- Outer cover for the upper half of a laboratory heating mantle. A flask with a 105 mm bulb is lowered in from above.
- Heights are from the bench. Angles run anticlockwise from the front, seen from above.
- Base: coated round wall, outside radius 100 mm, top edge at 86. M3 threads at 81.5, at 60°, 180° and 300°.
- A plated dish rim hangs outside that wall: outside radius 100.9, from 79 to 87, with a 6 mm notch for the screw at each thread. Cover it without resting on it.
- Wool inside: radius 82.5, from 87 to 166.2.
- Three M3 studs under the top, at radius 68.5, carry a ring, bore radius 59.5, upper face at 159.2. Nip the nest's 1 mm hem against it.
- A 10 mm earth stud stands inside the wall at 100, clear of the wool.
- Lifting the mantle: 15 N. The flask's weight goes elsewhere.
- Spills, 70% ethanol, about 93 °C by estimate.
- 6,000 a year.

This cover must close in the wool, nip the hem and shed spills. It is 0.8 mm DC01, drawn, pierced, powder coated and printed. At 6,000 a year the tools pay, and a rolled cone would need its seam dressed every time. A blank of about 314 mm ends in a 170 mm top, a ratio of 1.85, so it is drawn in stages.

The mouth is 121 mm wide, 8 mm clear of the bulb all round. Its lip turns down to 160, which leaves 0.8 mm above the ring for the 1 mm hem.

The wall widens from 85 mm radius at the top to 97. Kept at 85, it would have no room for the earth stud beside the wool. The shoulder below falls 2 mm over its 5 mm width, so liquid runs off.

The skirt's inside radius is 101.2, 0.3 mm clear of the dish's rim for coats and press scatter. Screws through three 3.6 mm holes alone set the height.

At about 93 °C the cover can burn a hand at a short touch, so it bears a hot-surface mark (IEC 60417-5041), 25 mm wide, printed on the front of the wall above the shoulder, with its middle at 130. The ink is a black two-component epoxy, stoved on the powder coat, which stands this heat and 70% ethanol. The mark only warns: the wall stays as hot.

The model, in build123d:

```python
"""Shell."""

from build123d import *

HEIGHT = 167
SHEET = 0.8
TIGHT = 2 * SHEET  # inside radius of the tight drawn corners
BASE_R = 100
DISH_T = 0.6
SEAM_GAP = 0.3  # each side of the dish's rim, for the coats and the scatter of the draws
CUFF_R = BASE_R + SEAM_GAP
SKIRT_R = CUFF_R + DISH_T + SEAM_GAP + SHEET
SKIRT_Z, STEP_Z, STEP_RISE, STEP_ROUND = 78, 88, 2, 3
CONE_R, TOP_R, TOP_ROUND = 97, 85, 4
MOUTH_R, LIP_H = 60.5, 7
SEAM_ANGLES, SEAM_Z, SEAM_HOLE = (-60, 60, 180), 81.5, 3.6


def on_wall(angle, z, r=BASE_R):
    """A place on the round wall: its z points outward and its y up."""
    return Rot(0, 0, angle) * Pos(0, -r, z) * Rot(90, 0, 0)


SHELL_LINE = [(SKIRT_R, SKIRT_Z), (SKIRT_R, STEP_Z, STEP_ROUND), (CONE_R, STEP_Z + STEP_RISE, TIGHT),
              (TOP_R, HEIGHT, TOP_ROUND), (MOUTH_R, HEIGHT, TIGHT + SHEET), (MOUTH_R, HEIGHT - LIP_H)]
SEAM_PLACES = [on_wall(a, SEAM_Z, SKIRT_R) for a in SEAM_ANGLES]


def pressing(corners, thickness):
    """A round shell of sheet, from the corners of its section."""
    with BuildPart() as part:
        with BuildSketch(Plane.XZ):
            with BuildLine():
                FilletPolyline([c[:2] for c in corners], radius=[c[2] for c in corners[1:-1]])
                offset(amount=thickness, side=Side.LEFT)
            make_face()
        revolve(axis=Axis.Z)
    return part.part


# Printed on the coat: hot-surface mark IEC 60417-5041, 25 wide, at angle 0, its middle at height 130
with BuildPart() as shell:
    add(pressing(SHELL_LINE, SHEET))
    with Locations(*SEAM_PLACES):
        Cylinder(SEAM_HOLE / 2, 6, mode=Mode.SUBTRACT)

result = shell.part
```
